Each sliding cover of an electrophoresis tank carries a socket that joins the supply lead to a fixed terminal pin. This part hangs under the cover and insulates that socket. In mm, cover shut: Y is rearward from the terminal's hexagon, Z down from the cover's underside.

- Terminal: hexagon 7 across flats, 5 long; pin 4 across, 19 long, at Z 26.
- Socket: round-ended brass block, 10 wide, Y 9.75–34.75, Z 12–32. It needs 0.25 of play all round, to line up with the pin when fitted.
- Lead's plug: 10 across, from above at Y 29.75, through a 10.5 hole in the cover, which is 8 thick.
- Bay around the holder: 20 wide, centred on the pin, 35.5 deep, front end at Y -6.9 with 5.5 corner radii, open to the rear. The cover ends at Y 47.
- With the cover off, the socket may be live at 3 kV: no access for a 12 mm finger, and 16 of creepage to the outside.
- 400 a year.

With the cover off and the lead still in, this holder keeps a hand from 3 kV. I mill it from thick cast acrylic, which insulates and cements to the cover.

The nose sets the creepage. The pin enters through a 5 mm hole, 9.5 mm long, behind a recess 9 mm across and 4.5 mm deep. Along the surface that is 9.5 + 2 + 4.5 = 16 mm. Up the plug's well it is longer: 12 mm to the cover and 8 mm through it, 20 mm in all. The recess also swallows most of the terminal's hexagon, so the long nose costs little length in the bay.

One slot, 25.5 x 10.5 mm, serves as socket pocket and plug well. It leaves 0.25 mm round the socket for a bed of epoxy, passes the 10 mm plug and keeps out a 12 mm finger. Its floor is 2.75 mm thick and lies 0.25 mm below the socket. On a 3 mm floor the socket would stand with no play below, so it could rise to meet the pin but not sink the 0.25 mm it needs.

Outside, the holder is 19 mm wide and 35 mm high, 0.5 mm clear of the bay at each side and below. Its 5 mm corners follow the bay's, and the nose stops 2.4 mm short of the end.

CAD program (CadQuery, mm):

```python
"""Socket holder. It hangs under a cover and shrouds the socket: the lead's plug enters from above, the terminal through the nose.

Here y runs rearward from the nose's front, at the brief's Y -4.5, and z runs up from the underside, at the brief's Z 35.
"""

import cadquery as cq

PIN_DROP = 26
SOCKET_L = 25
SOCKET_W = 10
HOLDER_W, HOLDER_H, HOLDER_R, HOLDER_NOSE, HOLDER_TAIL, HOLDER_FLOOR = 19, 35, 5, 14, 4, 2.75  # 0.25 of play under the socket
WELL_D, PIN_HOLE, RECESS_D, RECESS = 10.5, 5, 9, 4.5  # a finger enters none of these
POCKET_L = SOCKET_L + WELL_D - SOCKET_W
POCKET_Y = HOLDER_NOSE + POCKET_L / 2


def socket_pocket():
    return (
        cq.Workplane("XY", origin=(0, POCKET_Y, HOLDER_FLOOR))
        .slot2D(POCKET_L, WELL_D, 90)
        .extrude(HOLDER_H)
    )


def upright(x, y, z):
    """A workplane at y that faces the front: a positive extrusion runs forward, a negative one rearward."""
    return cq.Workplane("XZ", origin=(x, y, z))


pin_hole = upright(0, 0, HOLDER_H - PIN_DROP).circle(PIN_HOLE / 2).extrude(-POCKET_Y)
recess = upright(0, RECESS, HOLDER_H - PIN_DROP).circle(RECESS_D / 2).extrude(2 * RECESS)

holder = (
    cq.Workplane("XY")
    .box(HOLDER_W, HOLDER_NOSE + POCKET_L + HOLDER_TAIL, HOLDER_H, centered=(True, False, False))
    .edges("|Z")
    .fillet(HOLDER_R)
    .cut(socket_pocket())
    .cut(pin_hole.union(recess))
)

result = holder
```
